- Main housing of a pipe crawler's tractor. It holds drives, gears and electronics dry at 1 bar inside, in sewage outside.
- Datum: centre of the middle axle; x to the rear, y sideways, z up.
- Axles at x = -95, 0 and 95, with idlers midway. Gears are 50 mm across, 35.5 to 42.5 from the middle plane on both sides. Inner axle bearings are 19 x 5.
- Two gearmotors, 26 mm across and 90 long, lie along x at y = ±13.5.
- Boards of 78 x 58 and 42 x 58 lie at z = 21.
- Camera socket: 30 mm flange, axis z = 30, in the front face at x = -126.
- Tether hinge: face x = 152, two M5 screws at z = 2 ± 5.3. Pull 210 N. Its wires enter through this face at y = 15.5, z = 2.
- Rear camera: 16 mm across and 21 long, axis z = 32, in the rear face at x = 126.
- Carriage below: four M4 at (±121.5, ±20), two 4 mm dowels at (±121.5, 0).
- Lift above: two M4 at (103.5, ±23), z = 49.
- 120 a year.

At 120 a year I mill the housing from solid 6061 and anodise it, so the housing itself has no joints to leak. The motor bay opens downward and the board tray upward, with a 3 mm deck between. The bay is 55 wide, enough for two 26 mm motors side by side. Its corners have 7.5 mm radii, so a stout cutter can reach the full 45 mm depth. The wire way at the bay's rear has the same radii but ends 65 mm from the belly face, so it needs a longer cutter.

Each side has a gear room 8.5 deep. The 7 mm wall behind it carries the bearing seats, 5 deep. O-ring grooves surround the four covered openings: 1.15 deep for 1.5 cord at the sides and belly, and 1.45 deep for 2 mm cord under the lid, whose front screws stand 74 mm apart.

A raised hump at the front leaves metal above the socket. The tail carries the hinge, and its upper part is cut away in the middle. The carriage's dowel holes are 0.02 under size, because those pins point down and mustn't drop out.

The part in CadQuery (millimetres):

```python
"""Body."""

from math import sqrt

import cadquery as cq

PITCH = {2: 0.4, 2.5: 0.45, 3: 0.5, 4: 0.7, 5: 0.8, 6: 1, 8: 1.25, 9: 0.5, 10: 1.5, 14: 0.5, 24: 1.5}  # M9, M14 and M24 are fine threads
CLEAR = {2: 2.4, 2.5: 2.9, 3: 3.4, 4: 4.5, 5: 5.5, 6: 6.6, 8: 9}
SEAT = 0.02
GROOVE_W = 2
GROOVE_DEPTH = 1.15
GROOVE_OFF = 1.9
THICK_W = 2.6
THICK_DEPTH = 1.45
THICK_OFF = 2.2
AXLE_PITCH = 95
TRACTOR_DOWELS = [(-121.5, 0), (121.5, 0)]
TRACTOR_SCREWS = [(x, y) for x, _ in TRACTOR_DOWELS for y in (-20, 20)]
BODY_X = 126
BODY_Y = 43
BODY_LOW = -30
BODY_TOP = 45
HUMP_END, HUMP_Y, BAR_X, BAR_Z, BAR_SCREWS = -84, 27, (97.5, 109.5), (49, 59), [(103.5, -23), (103.5, 23)]
BAY_X, BAY_Y, DECK, TRAY_X, TRAY_Y = 115.5, 27.5, (15, 18), (-78, 86.5), 31  # motor bay, deck and board tray
GEAR_FLOOR = 34.5
GEAR_ROOM_R = 25.8
AXLES, SIDE_IDLERS = [(k * AXLE_PITCH, 0) for k in (-1, 0, 1)], [(k * AXLE_PITCH / 2, 0) for k in (-1, 1)]
SIDE_SCREWS = [(x, z) for x in (-119, -71, -24, 24, 71, 119) for z in (-25, 26)]
SIDE_DOWELS = [(-121, 18), (121, -17.5)]
BELLY_SCREWS = [(x, y) for x in (-112, -71, -24, 24, 71, 112) for y in (-33.3, 33.3)]
LID_SCREWS = [(x, y) for x in (-78, -33, 7, 47, 87) for y in (-37, 37)]
LID_END_SCREWS = [(92.5, -12), (92.5, 12)]
BRACKET_SCREWS = [(-71.5, -23.5), (-71.5, 8)]
CLUTCH_EARS = [(17, 0), (0, -17)]
BOARD_Z = 21
DECK_SLOTS = [(-55, 15), (36, -15)]
TETHER_ROOF = 35
CONTROL_AT = -9.5
CONTROL_HOLES = [(x, y) for x in (-33, 33) for y in (-19, 19)]
POWER_AT = 63.5
POWER_HOLES = [(x, y) for x in (-16, 12) for y in (-19, 18)]
VALVE_AT, REAR_CAMERA_Z = (-47, 39), 32
SWIVEL_AT = (179, 2)
TAIL_X, TAIL_Y, TAIL_Z, TAIL_PORT = 152, (15.5, 38), (-11, 15), (139, 2)
EAR_WAY_Y, HINGE_SCREWS = 15.5, [(0, -5.3), (0, 5.3)]
SOCKET_Z = 30
SOCKET_TOP = 27
SLEEVE_L = 50
SLEEVE_FLANGE = 9
CLOCK_PIN_X = 7.5
CLOCK_PIN_D = 2.5
CLOCK_PIN_HOLE = CLOCK_PIN_D - SEAT  # the pin passes the sealed wall, and is tight at all its sizes
LOCK_X = 21
LOCK_PLATE_T = 2
RING_END = 32
RING_TRAVEL = 2.1
LOCK_SCREWS = [(x, y) for x in (-10.5, 10.5) for y in (-16, 16)]
LOCK_THREAD = 8
LOCK_SHANK_Z = 20.6
LOCK_SPARE = 0.9
RAIL_Y = (38, 41)


def on(side, level, *points):
    """Places on the face that looks toward side ("+y"), their z out of it. Points are (y, z), (x, z) or (x, y)."""
    k = "xyz".index(side[1])
    out = [0, 0, 0]
    out[k] = 1 if side[0] == "+" else -1
    x_dir = (0, 1, 0) if k == 0 else (1, 0, 0)
    return [cq.Location(cq.Plane((*p[:k], level, *p[k:]), x_dir, tuple(out))) for p in points]


def block(x, y, z, r=0, along="Z"):
    """A box between these (low, high) limits, its edges along one axis rounded by r."""
    box = cq.Workplane("XY").box(x[1] - x[0], y[1] - y[0], z[1] - z[0], centered=False).translate((x[0], y[0], z[0]))
    return box.edges("|" + along).fillet(r) if r else box


def bore(at, *steps, lead=0.0):
    """Stepped holes (d, to depth) into the faces at these places, their mouths chamfered by lead."""
    points, start = [(0, 0)], 0
    for d, end in steps:
        points += [(d / 2, -start), (d / 2, -end)]
        start = end
    points.append((0, -start))
    if lead:
        points[1:2] = [(points[1][0] + lead, 0), (points[1][0], -lead)]
    tool = cq.Workplane("XZ").polyline(points).close().revolve(360, (0, 0, 0), (0, 1, 0)).val()
    return cq.Workplane("XY").newObject([tool.moved(place) for place in at])


def tapped(at, d, depth):
    """Blind threads, with the tap drill's hole beyond them."""
    return bore(at, (d, depth), (d - PITCH[d], depth + 2 * PITCH[d]))


def countersunk(at, d, depth):
    return bore(at, (CLEAR[d], depth), lead=(2.24 * d - CLEAR[d]) / 2)


def cord_groove(x, y, z, beside=GROOVE_OFF, width=GROOVE_W):
    """The groove for an O-ring round a rectangular opening with corners of 7.5."""
    inner, outer = [
        block((x[0] - off, x[1] + off), (y[0] - off, y[1] + off), z, 7.5 + off)
        for off in (beside - width / 2, beside + width / 2)
    ]
    return outer.cut(inner)


def gear_room():
    return cq.Sketch().push(AXLES + SIDE_IDLERS).circle(GEAR_ROOM_R).reset().rect(2 * AXLE_PITCH, 26).clean()


def side_line(plane, beside):
    """Draws a line round the discs of the gear room, its inside corners rounded."""
    r = GEAR_ROOM_R + beside
    reach = GEAR_ROOM_R + GROOVE_OFF + 5
    half = AXLE_PITCH / 4
    height = sqrt(reach**2 - half**2)  # centres of the inside corners
    low = height - (reach - r)
    dx, dz = half * r / reach, height * r / reach
    line = plane.moveTo(-AXLE_PITCH + dx, dz)
    for s in (1, -1):
        for x in (-AXLE_PITCH / 2, 0, AXLE_PITCH / 2):
            line = line.threePointArc((s * (x - half), s * low), (s * (x - dx), s * dz))
            line = line.threePointArc((s * x, s * r), (s * (x + dx), s * dz))
        line = line.threePointArc((s * (AXLE_PITCH - half), s * low), (s * (AXLE_PITCH - dx), s * dz))
        line = line.threePointArc((s * (AXLE_PITCH + r), 0), (s * (AXLE_PITCH - dx), -s * dz))
    return line.close()


def socket_seat(body, face, height):
    """The bores for a camera socket in a face that looks along -x, and for its lock from above."""
    top = height + SOCKET_TOP
    plate = top - LOCK_PLATE_T
    x = face + LOCK_X
    return (
        body.cut(bore(on("-x", face, (0, height)), (30, SLEEVE_FLANGE), (28, 26), (22, RING_END + RING_TRAVEL), (19, SLEEVE_L + 3), lead=0.4))
        .cut(block((x - 15.2, x + 15.2), (-22.2, 22.2), (plate, top), 7.7))
        .cut(bore(on("+z", plate, (x, 0)), (12.4, 1.9), (10.2, SOCKET_TOP - LOCK_PLATE_T - LOCK_SHANK_Z + LOCK_SPARE), (LOCK_THREAD, 13)))
        .cut(tapped(on("+z", plate, *[(x + dx, y) for dx, y in LOCK_SCREWS]), 2.5, 5))
        .cut(bore(on("+z", plate, (face + CLOCK_PIN_X, 0)), (CLOCK_PIN_HOLE, 11)))
    )


def make_body():
    body = block((-BODY_X, BODY_X), (-BODY_Y, BODY_Y), (BODY_LOW, BODY_TOP)).edges("|X and >Z").chamfer(1)
    hump = block((-BODY_X, HUMP_END), (-HUMP_Y, HUMP_Y), (BODY_TOP, SOCKET_Z + SOCKET_TOP)).edges("|X and >Z").chamfer(3)
    body = body.union(hump).union(block(BAR_X, (-RAIL_Y[0], RAIL_Y[0]), (BODY_TOP, BAR_Z[0])))
    body = body.cut(tapped(on("+z", BAR_Z[0], *BAR_SCREWS), 4, 8))

    # Motor bay from below, board tray from above, wire ways through the deck
    bay = (-BAY_X, BAY_X), (-BAY_Y, BAY_Y)
    tray = TRAY_X, (-TRAY_Y, TRAY_Y)
    body = (
        body.cut(block(*bay, (BODY_LOW, DECK[0]), 7.5))
        .cut(cord_groove(*bay, (BODY_LOW, BODY_LOW + GROOVE_DEPTH)))
        .cut(block(*tray, (DECK[1], BODY_TOP), 7.5))
        .cut(cord_groove(*tray, (BODY_TOP - THICK_DEPTH, BODY_TOP), THICK_OFF, THICK_W))
    )
    for x, y in DECK_SLOTS:
        body = body.cut(block((x - 5.5, x + 5.5), (y - 12, y + 12), DECK, 5.3))
    body = body.cut(block((TRAY_X[1] - 7, BAY_X), (11, BAY_Y), (DECK[0], TETHER_ROOF), 7.5))
    posts = [(CONTROL_AT + x, y) for x, y in CONTROL_HOLES] + [(POWER_AT + x, y) for x, y in POWER_HOLES]
    body = (
        body.union(cq.Workplane("XY", origin=(0, 0, DECK[1])).pushPoints(posts).circle(2.75).extrude(BOARD_Z - DECK[1]))
        .cut(bore(on("+z", BOARD_Z, *posts), (2.5, BOARD_Z - DECK[0])))
        .cut(tapped(on("+z", BODY_TOP, *LID_SCREWS), 3, 7.8))
        .cut(tapped(on("+z", BODY_TOP, *LID_END_SCREWS), 3, 7))
        .cut(tapped(on("-z", BODY_LOW, *BELLY_SCREWS), 3, 6))
        .cut(tapped(on("-z", BODY_LOW, *TRACTOR_SCREWS), 4, 9))
        .cut(bore(on("-z", BODY_LOW, *TRACTOR_DOWELS), (4 - SEAT, 8), (3.8, 9)))  # tight, as the dowels point down through open holes
    )
    body = socket_seat(body, -BODY_X, SOCKET_Z)

    # Tail for the tether's hinge, with a guard on each side of the rear camera
    tail = (
        cq.Workplane("XZ")
        .polyline([(BODY_X, TAIL_Z[0]), (TAIL_X, TAIL_Z[0]), (TAIL_X, TAIL_Z[1]), (BODY_X + 6, 36), (BODY_X, 36)])
        .close()
        .extrude(TAIL_Y[1], both=True)
    )
    body = (
        body.union(tail)
        .cut(block((BODY_X, TAIL_X), (-TAIL_Y[0], TAIL_Y[0]), (TAIL_Z[1], 60), 7.5, along="X"))
        .cut(bore(on("+x", BODY_X, (0, REAR_CAMERA_Z)), (16, 22), (8.5, BODY_X - TRAY_X[1])))
        .cut(tapped(on("+x", TAIL_X, *[(y, SWIVEL_AT[1] + z) for y, z in HINGE_SCREWS]), 5, 11))
    )

    wall = GEAR_FLOOR - BAY_Y
    for s, side in ((1, "+y"), (-1, "-y")):
        # Gear room with its bearing seats and idler pins
        face = cq.Workplane("XZ", origin=(0, s * BODY_Y, 0))
        room = face.placeSketch(gear_room()).extrude(s * (BODY_Y - GEAR_FLOOR))
        outer = side_line(cq.Workplane("XZ", origin=(0, s * BODY_Y, 0)), GROOVE_OFF + GROOVE_W / 2).extrude(s * GROOVE_DEPTH)
        inner = side_line(cq.Workplane("XZ", origin=(0, s * BODY_Y, 0)), GROOVE_OFF - GROOVE_W / 2).extrude(s * GROOVE_DEPTH)
        body = (
            body.cut(room)
            .cut(outer.cut(inner))
            .cut(bore(on(side, s * GEAR_FLOOR, (0, 0), (s * AXLE_PITCH, 0)), (19 - SEAT, 5), (16, 5.6), lead=0.3))
            .cut(bore(on(side, s * GEAR_FLOOR, (s * AXLE_PITCH, 0)), (10, wall)))
            .cut(bore(on(side, s * GEAR_FLOOR, (-s * AXLE_PITCH, 0)), (19 - SEAT, 5), (16, wall), lead=0.3))
            .cut(bore(on(side, s * GEAR_FLOOR, *SIDE_IDLERS), (6, wall)))
            .cut(countersunk(on(side, s * GEAR_FLOOR, *[(s * (x - AXLE_PITCH), z) for x, z in CLUTCH_EARS]), 3, wall))
            .cut(countersunk(on("+z", DECK[1], *[(s * x, s * y) for x, y in BRACKET_SCREWS]), 3, DECK[1] - DECK[0]))
            .cut(tapped(on(side, s * BODY_Y, *SIDE_SCREWS), 3, 5.5))
            .cut(bore(on(side, s * BODY_Y, *[(s * x, z) for x, z in SIDE_DOWELS]), (3, 5), (2.8, 6)))
            .cut(bore(on(side, s * BODY_Y, VALVE_AT), (5, BODY_Y - TRAY_Y)))
            # Potting port of the tether's wires; their way runs only on the +y side, so the other port is blind
            .cut(bore(on(side, s * TAIL_Y[1], TAIL_PORT), (14, 3), (14 - PITCH[14], 5), (4.6, TAIL_Y[1] - EAR_WAY_Y)))
        )
    return body.cut(bore(on("+x", TAIL_X, (EAR_WAY_Y, SWIVEL_AT[1])), (6, TAIL_X - BAY_X)))


result = make_body()
```
